This gear slides a robot's boom in and out by a rack on the boom's top.

- Rack: steel, module 1, 20 degree pressure angle, 9.525 mm wide. Its pitch line lies 12 mm from the gear's axis.
- Shaft: 9.525 mm hexagon, 28.7 mm long between two bearings, and centred over the rack.
- Bearing inner rings: 28.8 mm apart, 11.2 mm across. The outer rings and shields around them stand still. The shields lie 0.3 mm back from the inner rings' faces; the outer rings are flush with those faces and start 13.8 mm across.
- The gear must stay centred on the rack without a screw or clip.
- Force at the rack: 360 N in normal work, 480 N at the motor's limit, 450 N held by the brake.
- The boom moves at up to 500 mm/s, in short strokes, indoors, with a little grease.

Each robot has one, and two robots are built a year.

A 12 mm pitch radius at module 1 means 24 teeth and a 26 mm outside diameter. The toothed part is 10 mm wide, just over the rack's 9.525.

At 480 N, tooth bending is 480 / (9.525 x 1 x 0.337) = 150 MPa. C45 steel takes that without hardening, so there is no distortion to grind out afterwards. Torque is 480 x 0.012 = 5.8 N m; a broached hexagon carries it without a key.

A 14 mm hub on each side, 9.25 mm long, fills the space to the bearings and keeps the teeth over the rack. The whole gear is 28.5 mm long and slides freely on the hexagon, so from the middle it can move (28.8 - 28.5) / 2 = 0.15 mm before a hub meets an inner ring, which turns with it. A 0.4 mm chamfer leaves the hub's end 14 - 2 x 0.4 = 13.2 mm across, inside the outer ring's 13.8 mm, and the shield is then still 0.3 mm away. The hubs therefore do not press on the parts that stand still.

The blank is turned, broached and then hobbed. The hubs are smaller than the tooth roots, so the hob runs out freely.

The model, in CadQuery:

```python
"""Rack pinion."""

from math import acos, atan2, cos, degrees, pi, radians, sin, tan
import cadquery as cq


def polar(radius, angle):
    return (radius * cos(radians(angle)), radius * sin(radians(angle)))


SMALL_HEX = 9.525
HEX_PLAY = 0.05
LEAD_IN = 0.4
F688 = (8, 11.2, 16, 3.9, 18, 1.1)
PRESSURE_ANGLE, BACKLASH = 20, 0.1
GEAR_FACE = 10
HEAD_X = 15.5
REACH_MODULE = 1
RACK_TEETH = 24


def gear_tip(module, teeth):
    return module * (teeth + 2)


def cut_teeth(blank, module, teeth, low, high):
    """Cuts involute gaps into a blank between two heights; a tooth lies on x."""
    pitch, angle = module * teeth / 2, radians(PRESSURE_ANGLE)
    base, root, tip = pitch * cos(angle), pitch - module * 1.25, gear_tip(module, teeth) / 2 + 0.05
    thickness = module * pi / 2 - BACKLASH
    roll = lambda r: tan(acos(min(base / r, 1))) - acos(min(base / r, 1))
    point = lambda r, way: polar(r, way * (180 / teeth - degrees(thickness / (2 * pitch) + roll(pitch) - roll(r))))
    foot = max(base, root + 0.3 * module)
    floor = lambda way: polar(root, 0.7 * degrees(atan2(*reversed(point(foot, way)))))
    gap = (
        cq.Workplane("XY", origin=(0, 0, low))
        .moveTo(*floor(-1))
        .lineTo(*point(foot, -1))
        .threePointArc(point((foot + tip) / 2, -1), point(tip, -1))
        .lineTo(tip + module, 0)
        .lineTo(*point(tip, 1))
        .threePointArc(point((foot + tip) / 2, 1), point(foot, 1))
        .lineTo(*floor(1))
        .close()
        .extrude(high - low)
    )
    for k in range(teeth):
        blank = blank.cut(gap.rotate((0, 0, 0), (0, 0, 1), (k + 0.5) * 360 / teeth))
    return blank


PINION_SEAT = 2 * (HEAD_X - F688[5]) - 0.1
HUB_DIAMETER = 14
HUB_LENGTH = (PINION_SEAT - GEAR_FACE - 0.2) / 2

hub = cq.Workplane("XY").circle(HUB_DIAMETER / 2).extrude(2 * HUB_LENGTH + GEAR_FACE).edges("%CIRCLE").chamfer(LEAD_IN)
rim = (
    cq.Workplane("XY", origin=(0, 0, HUB_LENGTH))
    .circle(gear_tip(REACH_MODULE, RACK_TEETH) / 2)
    .extrude(GEAR_FACE)
    .edges("%CIRCLE")
    .chamfer(LEAD_IN)
)
gear = cut_teeth(hub.union(rim), REACH_MODULE, RACK_TEETH, HUB_LENGTH, HUB_LENGTH + GEAR_FACE)

hex_bore = cq.Workplane("XY").polygon(6, (SMALL_HEX + HEX_PLAY) / cos(pi / 6)).extrude(200, both=True)

result = gear.cut(hex_bore)
```
